A motor driver board, 50 mm square, has to lie level in front of an upright plastic panel and be kept cool. Its four M3 holes form a 42.4 mm square centred 34 mm from the panel. The transistors give off about 3 W at the current limit, through a soft thermal pad of 25 × 12 mm under the board, centred 33 mm from the panel. A 40 mm fan with holes 32 mm apart blows up from below on the board's centre line, and the air should reach the board too. The panel has two M3 holes 32 mm apart, 14 mm below the level on which the board's spacers stand. Two such mounts are made a year, for use outdoors.

One piece can be bracket, heat sink and fan mount. An aluminium angle conducts heat, needs no bending, and is finished with a saw, a drill and a tap.

The level leg is 60 mm, enough to carry the board out to 59 mm from the panel; the upright leg is 22 mm and takes the two panel screws. The length is the board's, 50 mm. A 3 mm wall gives an M3 screw six threads, so board, fan and panel screws all go into tapped holes without nuts.

Six 7 mm vents lie on a 30 mm circle over the fan's blades. The two places on that circle beside the pad stay solid, so the pad rests on unbroken metal and its heat can spread. Two fan screws on a diagonal are enough for so light a fan.

CAD program (CadQuery, mm):

```python
"""Driver sink, drawn upside down: the board's spacers stand on the face z = 0, z points down, and y is measured from the panel."""

from math import cos, radians, sin
import cadquery as cq

DRIVER_BOARD = (50, 50)
BOARD_INSET = 3.8  # mounting holes from the edges
SINK_W, SINK_LEG, SINK_T, SINK_MID, SINK_SCREW_X, SINK_SCREW_Z = 60, 22, 3, 34, 16, 14
SINK_VENT, SINK_VENTS, SINK_VENT_PCD = 7, 8, 30  # over the fan's blades
FAN_HOLES = 32


def corners(w, h):
    return [(a * w / 2, b * h / 2) for a in (-1, 1) for b in (-1, 1)]


def circle(pcd, count, start=0):
    return [(pcd / 2 * cos(radians(start + 360 * k / count)), pcd / 2 * sin(radians(start + 360 * k / count))) for k in range(count)]


def board_holes(size):
    """At the corners."""
    return corners(size[0] - 2 * BOARD_INSET, size[1] - 2 * BOARD_INSET)


def angle_blank(length, legs):
    w, h, wall = legs
    return (
        cq.Workplane("YZ")
        .polyline([(0, 0), (w, 0), (w, wall), (wall, wall), (wall, h), (0, h)])
        .close()
        .extrude(length)
    )


SINK_L, SINK_LEGS = DRIVER_BOARD[0], (SINK_W, SINK_LEG, SINK_T)
FAN_SCREWS = corners(FAN_HOLES, FAN_HOLES)[::3]
VENTS = [(x, y) for x, y in circle(SINK_VENT_PCD, SINK_VENTS) if abs(y) > 1]

base = cq.Workplane("XY", origin=(SINK_L / 2, SINK_MID, 0))
leg = cq.Workplane("XZ", origin=(SINK_L / 2, 0, SINK_SCREW_Z))

result = (
    angle_blank(SINK_L, SINK_LEGS)
    .copyWorkplane(base)
    .pushPoints(board_holes(DRIVER_BOARD) + FAN_SCREWS)
    .circle(3 / 2)
    .cutBlind(SINK_T)
    .copyWorkplane(base)
    .pushPoints(VENTS)
    .circle(SINK_VENT / 2)
    .cutBlind(SINK_T)
    .copyWorkplane(leg)
    .pushPoints([(-SINK_SCREW_X, 0), (SINK_SCREW_X, 0)])
    .circle(3 / 2)
    .cutBlind(-SINK_T)
)
```
